Design the cover for the battery row at the tail of a remote-controlled mower; it also carries the controls that a person reaches from behind. Take the row's centre at deck level as datum. The batteries fill 181 mm fore and aft and 308 mm across, with terminals up to 180 mm and a fuse up to 192 mm high; two hold-down rods, 27 mm ahead and 164 mm to either side, rise to 199 mm. Upright steel lugs have their outer faces 180 mm to either side, with M8 threads 23 and 83 mm ahead, 18 mm up. The engine begins 108 mm ahead with its starter, which is 76 mm across and lies crosswise, its axis 146 mm ahead and 263 mm up; the engine can slide 20 mm back to tighten its belts. Its exhaust blows backward from 78 mm ahead, 102 mm to the right and 355 mm up. It carries an emergency stop and a voltmeter, both for 22 mm holes and up to 40 mm deep, and a breaker of 48 × 74 × 34 mm with a 16 × 28 mm toggle and two M5 screws 90 mm apart. Rain and hands reach it. Yearly need: 300.

One sheet can close the back, the top and both sides, while the front stays open for cables. I fold it from 2 mm S235, laser cut: 364 mm wide, 196 mm deep and 233 mm high, starting 3 mm above the deck. When the engine is slid fully back, its starter would come within 1.6 mm of a top as deep as the sides, too little for folded sheet beside an engine that shakes. So the top's front edge is cut back by 5 mm, which leaves 5 mm and still covers the batteries. The sides keep their full depth round the front bolts.

The top lies 236 mm above the deck. The breaker hangs to 200 mm and the stop button to 196 mm, both clear of the terminals at 180 mm and the fuse at 192 mm. All three devices sit on top, where they are seen and reached from behind: the stop in the middle, the voltmeter and the breaker to either side. The toggle's opening is 17 × 29 mm.

The exhaust blows right over the breaker: its mouth is 106 mm ahead of the toggle and 119 mm above the top, so a hand or arm that reaches in from behind can be burnt. I ask the engine's designer to replace the straight 30 mm of 28 mm pipe behind the silencer with a 90° bend of 28 mm radius, which turns the mouth straight up, and a rain flap hinged at the back, so that it opens away from the hands. The bend's hot metal then stays 74 mm ahead of the toggle, even with the engine slid fully back. The controls mustn't be used here until that bend is on.

The sides slip over the lugs and take two M8 bolts each, so the panel comes off backward with its devices for battery service. Outer edges are broken by 0.3 mm, because hands meet them.

The model, in CadQuery:

```python
"""Rear panel. x runs forward, y to the left and z up; the row's centre at deck level, the brief's datum, lies at (-207, 0, 189)."""

import cadquery as cq
from math import sqrt

CLEAR = {3: 3.4, 4: 4.5, 5: 5.5, 6: 6.6, 8: 9, 10: 11, 12: 13.5, 16: 17}  # clearance holes, ISO 273
SEAM = 0.5  # gap of a welded sheet seam
EDGE_BREAK, EDGE_LEAST = 0.3, 20  # small laser-cut pieces are tumbled and large blanks brushed; the break is drawn on those that a hand meets
DECK_Z = 189
PANEL_X, PANEL_Y, PANEL_TOP, PANEL_T, PANEL_LUG_X = (-306, -110), 182, 425, 2, -154  # the rear panel covers the batteries
PANEL_CUT = 5  # the top ends so far behind the sides' front edges, clear of the starter when the engine is slid fully back
STOP_AT = (-240, 0)
DISPLAY_AT = (-240, 80)
BREAKER_AT = (-235, -105)
BREAKER_SCREWS = (-45, 45)
TOGGLE = (16, 28)
LUG_HOLES = (-30, 30)

LUG_BOLT_Z = DECK_Z + 18
(x0, x1), low = PANEL_X, DECK_Z + 3
radius = 2 * PANEL_T  # outside of the bends
back = PANEL_T + SEAM / 2  # from the outer corner to the sheet's edge at a seam


def bend(plane, origin, length):
    """A quarter bend from the back to a flange, extruded from its axis' origin."""
    inner = radius - PANEL_T
    return (
        cq.Workplane(plane, origin=origin)
        .moveTo(-radius, 0)
        .threePointArc((-radius / sqrt(2), radius / sqrt(2)), (0, radius))
        .lineTo(0, inner)
        .threePointArc((-inner / sqrt(2), inner / sqrt(2)), (-inner, 0))
        .close()
        .extrude(length)
    )


rear = cq.Workplane(origin=(x0, radius - PANEL_Y, low)).box(
    PANEL_T, 2 * (PANEL_Y - radius), PANEL_TOP - radius - low, centered=False
)
top = cq.Workplane(origin=(x0 + radius, back - PANEL_Y, PANEL_TOP - PANEL_T)).box(
    x1 - PANEL_CUT - x0 - radius, 2 * (PANEL_Y - back), PANEL_T, centered=False
)
side = cq.Workplane(origin=(x0 + radius, PANEL_Y - PANEL_T, low)).box(
    x1 - x0 - radius, PANEL_T, PANEL_TOP - back - low, centered=False
)

# where bends meet, each stops short of the corner by the sheet's thickness
relief = radius + PANEL_T
side = side.union(bend("XY", (x0 + radius, PANEL_Y - radius, low), PANEL_TOP - relief - low))
top = top.union(bend("XZ", (x0 + radius, PANEL_Y - relief, PANEL_TOP - radius), 2 * (PANEL_Y - relief)))
panel = rear.union(top).union(side).union(side.mirror("XZ"))

# stop button, display and breaker
toggle = (
    cq.Workplane(origin=(*BREAKER_AT, PANEL_TOP - PANEL_T))
    .rect(TOGGLE[0] + 1, TOGGLE[1] + 1)
    .extrude(PANEL_T)
    .edges("|Z")
    .fillet(2)
)
panel = (
    panel.cut(toggle)
    .copyWorkplane(cq.Workplane("XY", origin=(0, 0, PANEL_TOP)))
    .pushPoints([STOP_AT, DISPLAY_AT])
    .hole(22.4, PANEL_T)
    .copyWorkplane(cq.Workplane("XY", origin=(*BREAKER_AT, PANEL_TOP)))
    .pushPoints([(0, y) for y in BREAKER_SCREWS])
    .hole(CLEAR[5], PANEL_T)
)

# lug bolts, through both sides
panel = (
    panel.copyWorkplane(cq.Workplane("XZ", origin=(PANEL_LUG_X, -PANEL_Y, LUG_BOLT_Z)))
    .pushPoints([(x, 0) for x in LUG_HOLES])
    .hole(CLEAR[8], 2 * PANEL_Y)
)


def is_cut_edge(e):
    """Long straight edges, but not the lines where the flats run into the bends."""
    centre = e.Center()
    return (
        e.geomType() == "LINE"
        and e.Length() > EDGE_LEAST
        and (centre.x > x0 + 2 * radius or centre.z < low + 1)
    )


result = panel.edges().filter(is_cut_edge).chamfer(EDGE_BREAK)
```
